This part carries the swivel of a robot hand's thumb. Datum: the upright swivel axis and the palm's base plate.

The shaft runs in two 6 x 13 x 5 ball bearings, with their lower faces at 15.5 and 65.5 mm. Between them the thumb and its lining need the height from 20.9 to 65.1 mm free, out to 36 mm on the inner side. A worm wheel, 21 mm across and 4 mm wide, sits on the shaft at height 10. Its worm lies level at the same height, 13 mm behind the axis, in another 6 x 13 x 5 bearing at the motor end and a 3 x 6 x 4 bush at the other. The hand's frame stands behind the inner side, its front face 4.75 mm behind the axis. The bracket also holds the motor's plate and the thumb's lining, each by two M2 screws.

The thumb swings 100° and needs a stop: a 2.5 mm pin through the shaft at height 72. The drive peaks at 1.8 N m, and a knock of 30 N on the thumb's end tilts the shaft with 5.5 N m. We build twenty a year.

Wheel and worm only mesh well if their axes stay 13 mm apart, so I put all four bearing seats in one piece. It is a C milled from 6061: a case round the gears, a 6.5 mm spine beside the thumb, and an 8 mm arm over it.

The 50 mm between the bearings turns the knock's 5.5 N m into 110 N on each. Both shaft seats are reamed from the top in one pass, so they line up. The worm's seats are likewise bored in line from the motor side.

The wheel's room is open at the foot and shifted 0.25 mm away from the worm, so that the wheel can come in out of mesh. A sector 3 mm deep in the top arm lets the stop pin swing two degrees beyond each end. Round reliefs clear the lining's corners. M3 threads in foot and spine take the base plate and the frame.

CAD program (OpenSCAD, mm):

```openscad
// Swivel bracket. One C-shaped piece carries both bearings of the shaft and both of the worm.

$fn = 96;
eps = 0.01;

WHEEL_SWING = 0.5;  // a throated wheel comes in this far from its worm, and slides into mesh on a slant
SLIP = 0.02;  // added to the bore round a bonded ball bearing
SWIVEL_RANGE = 100;
PALM_Z = 100;
LINER_SCREWS = [[-8.5, 130], [-8.5, 156]];
FRAME_FRONT = 0.25;
SPINE_X = [3, 9.5];
SPINE_TOP = 173.5;
SPINE_SCREWS = [138, 168];
SWIVEL_X = 45.5;
SWIVEL_Y = -4.5;
SWIVEL_MODULE = 0.5;
SWIVEL_WORM_PD = 6;
SWIVEL_TEETH = 40;
SWIVEL_WORM_Y = (SWIVEL_WORM_PD + SWIVEL_MODULE * SWIVEL_TEETH) / 2;
SWIVEL_WORM_Z = 10;
SWIVEL_BEARING = [6, 13, 5];  // 686, on the shaft and at the worm's foot
SWIVEL_END_BUSH = [3, 6, 4];  // ISO 2795
SWIVEL_LOW_SEAT = 15.5;
SWIVEL_TOP_SEAT = 65.5;
SWIVEL_ARM_TOP = SPINE_TOP - PALM_Z;
CASE_X = [-14.5, 10.5];
CASE_Y = [-13.5, 23.5];
CASE_H = 20.5;
ARM_Y = [-10, FRAME_FRONT - SWIVEL_Y];
BEAM_FOOT = 13;
END_BUSH_X = 5.5;
SPINE = [for (x = SPINE_X) x - SWIVEL_X];
SPINE_MID = (SPINE[0] + SPINE[1]) / 2;
CASE_SCREWS = [[-9.5, -10.5], [5.5, 19.8], [SPINE_MID, -6]];
MOTOR_PLATE_SCREWS = [[20.5, 2.8], [20.5, 17.2]];
SWIVEL_STOP_D = 2.5;

PITCH = [[2, 0.4], [3, 0.5]];

function polar(radius, angle) = [radius * cos(angle), radius * sin(angle)];

function stop(angle, side, reach) =
    polar(reach, angle) + polar(SWIVEL_STOP_D / 2, angle + side * 90);

module window(x0, x1, y0, y1, radius = 0) {
    if (radius > 0)
        offset(r = radius) offset(delta = -radius)
            translate([x0, y0]) square([x1 - x0, y1 - y0]);
    else
        translate([x0, y0]) square([x1 - x0, y1 - y0]);
}

// A blind threaded hole along +z, with the tap drill's hole under the thread.
module tap(d, depth) {
    pitch = lookup(d, PITCH);
    r = (d - pitch) / 2;
    bottom = depth + 2 * pitch;
    rotate_extrude()
        polygon([[0, -eps], [d / 2, -eps], [d / 2, depth], [r, depth],
                 [r, bottom], [0, bottom + 0.6 * r]]);
}

module frame_profile() {
    difference() {
        window(SPINE[0], 0, 0, SWIVEL_ARM_TOP);
        window(SPINE[1], 9, CASE_H, SWIVEL_TOP_SEAT);
        window(SPINE[1], CASE_X[0], -9, BEAM_FOOT, 3.1);
        // reliefs for the liner's corners
        for (z = [CASE_H + 2.1, SWIVEL_TOP_SEAT - 2.1])
            translate([SPINE[1] + 2.1, z]) circle(3.1);
    }
}

module case_outline() {
    hull() {
        translate([CASE_X[0], CASE_Y[0]]) square([1, CASE_Y[1] - CASE_Y[0]]);
        for (y = [CASE_Y[0] + 4, CASE_Y[1] - 4])
            translate([CASE_X[1] - 4, y]) circle(4);
    }
}

module shaft_bores() {
    translate([0, 0, SWIVEL_LOW_SEAT])
        cylinder(h = SWIVEL_ARM_TOP - SWIVEL_LOW_SEAT + eps, d = SWIVEL_BEARING[1] + SLIP);
    translate([0, 0, SWIVEL_LOW_SEAT - 1 - eps])
        cylinder(h = 1 + 2 * eps, d = 11);
}

module worm_bores() {
    r = (SWIVEL_BEARING[1] + SLIP) / 2;
    lead = 0.3;
    translate([CASE_X[0], SWIVEL_WORM_Y, SWIVEL_WORM_Z]) rotate([0, 90, 0])
        translate([0, 0, -eps]) {
            cylinder(h = lead + eps, r1 = r + lead + eps, r2 = r);
            cylinder(h = SWIVEL_BEARING[2] + eps, r = r);
            cylinder(h = END_BUSH_X - CASE_X[0] + eps, d = 8.4);
            cylinder(h = END_BUSH_X + SWIVEL_END_BUSH[2] - CASE_X[0] + eps, d = SWIVEL_END_BUSH[1]);
            cylinder(h = CASE_X[1] - CASE_X[0] + 2 * eps, d = 4);
        }
}

module screw_holes() {
    for (p = MOTOR_PLATE_SCREWS)
        translate([CASE_X[0], p[0], p[1]]) rotate([0, 90, 0]) tap(2, 5.8);
    for (p = CASE_SCREWS)
        translate([p[0], p[1], 0]) tap(3, 7);
    for (z = SPINE_SCREWS)
        translate([SPINE_MID, ARM_Y[1], z - PALM_Z]) rotate([90, 0, 0]) tap(3, 8.2);
    for (p = LINER_SCREWS)
        translate([SPINE[0] - eps, p[0] - SWIVEL_Y, p[1] - PALM_Z]) rotate([0, 90, 0])
            cylinder(h = SPINE[1] - SPINE[0] + 2 * eps, d = 2);
}

difference() {
    union() {
        translate([0, ARM_Y[1], 0]) rotate([90, 0, 0])
            linear_extrude(ARM_Y[1] - ARM_Y[0]) frame_profile();
        linear_extrude(CASE_H) case_outline();
        translate([0, 0, SWIVEL_TOP_SEAT])
            cylinder(h = SWIVEL_ARM_TOP - SWIVEL_TOP_SEAT, r = -ARM_Y[0]);
    }

    // room of the wheel
    translate([0, 0, -eps]) linear_extrude(SWIVEL_LOW_SEAT - 1 + eps) {
        translate([0, -WHEEL_SWING / 2]) circle(SWIVEL_MODULE * (SWIVEL_TEETH / 2 + 2));
        translate([0, -11 / 2]) square([2 * CASE_X[1], 11]);
    }

    // sector in which the stop pin swings
    translate([0, 0, SWIVEL_TOP_SEAT + SWIVEL_BEARING[2]]) linear_extrude(SWIVEL_BEARING[2])
        polygon([stop(-SWIVEL_RANGE - 2, -1, 0), stop(-SWIVEL_RANGE - 2, -1, 20),
                 polar(30, -SWIVEL_RANGE / 2), stop(2, 1, 20), stop(2, 1, 0)]);

    shaft_bores();
    worm_bores();
    screw_holes();
}
```
